- Last-resort end stop for two joints of a welding robot: two per robot, 4,000 a year, one pattern for both places.
- It stands in a 20 mm H7 socket, 45 mm deep, in an aluminium casting. Distances below are from the socket's mouth.
- First joint: a steel block strikes it from 30 mm outward, with 8.8 kN at the drive's peak. A fixed face lies across its end at 45 mm.
- Second joint: an aluminium lug strikes it from 29 mm outward, with 9.7 kN. The lug's cast face has 1.5° of draft and touches the pin's outer end first.
- It must stand the drive's peak. In a harder overrun it must give way before the castings do, and then be replaceable on site.

The pin is meant to be the weak piece, so it is soft, tough S355, turned from bar. Hardened steel could snap, and couldn't be drilled and tapped to draw it out. At the first joint the pin can't be changed in place: it is 88 mm long, and the face across its end leaves only 45 mm. There the casting must first be unbolted and lifted off by crane.

The free part is 19.8 mm thick. S355 over 16 mm thick yields at 345 MPa, so it bends fully at 19.8³/6 × 345 = 446 N m. The worse blow at the drive's peak is the lug's, which lands just inside the end's chamfer: 9.7 kN × 42 mm = 407 N m. The pin holds there, but takes a slight set, as it starts to yield at 263 N m. From about 11 kN it leans over until it lies flat on the lug, whose edge at 29 mm then folds it at about 15 kN.

It stands out 43 mm, which overlaps both strikers by 13 mm or more and stays 2 mm off the face across its end. The shank fills the 45 mm socket and is ground to s6, at most 20.048 mm, so it stays put without a screw. The step down to 19.8 mm ends the ground length at the socket's mouth. The ends have 0.8 mm chamfers, and the pin is blackened.

The part in FreeCAD (millimetres):

```python
"""Stop pin. z = 0 is the shank's end, at the socket's floor; the socket's mouth is at z = 45, and the free part points to +z."""

import FreeCAD as App
import Part
from FreeCAD import Vector

STOP_PRESS = {12: 0.039, 20: 0.048}  # a stop pin's ground shank over size, s6 in an H7 socket
STOP_PIN_D = 20
STOP_SOCKET = 45


def stop_pin(d, socket, free, edge=0.8):
    """Soft steel, pressed into its socket: an overrun bends it, and it is replaced."""
    shank_r = (d + STOP_PRESS[d]) / 2
    free_r = (d - 0.2) / 2
    length = socket + free
    step = shank_r - free_r  # a very low one is all chamfer

    # Points (radius, z) along one side, with each outside corner chamfered
    points = [
        (0, 0),
        (shank_r - edge, 0),
        (shank_r, edge),
        (shank_r, socket - step),
        (free_r, socket),
        (free_r, length - edge),
        (free_r - edge, length),
        (0, length),
    ]
    profile = Part.makePolygon([Vector(r, 0, z) for r, z in points + points[:1]])
    return Part.Face(profile).revolve(Vector(0, 0, 0), Vector(0, 0, 1), 360)


result = stop_pin(STOP_PIN_D, STOP_SOCKET, 43)
Part.show(result)
```
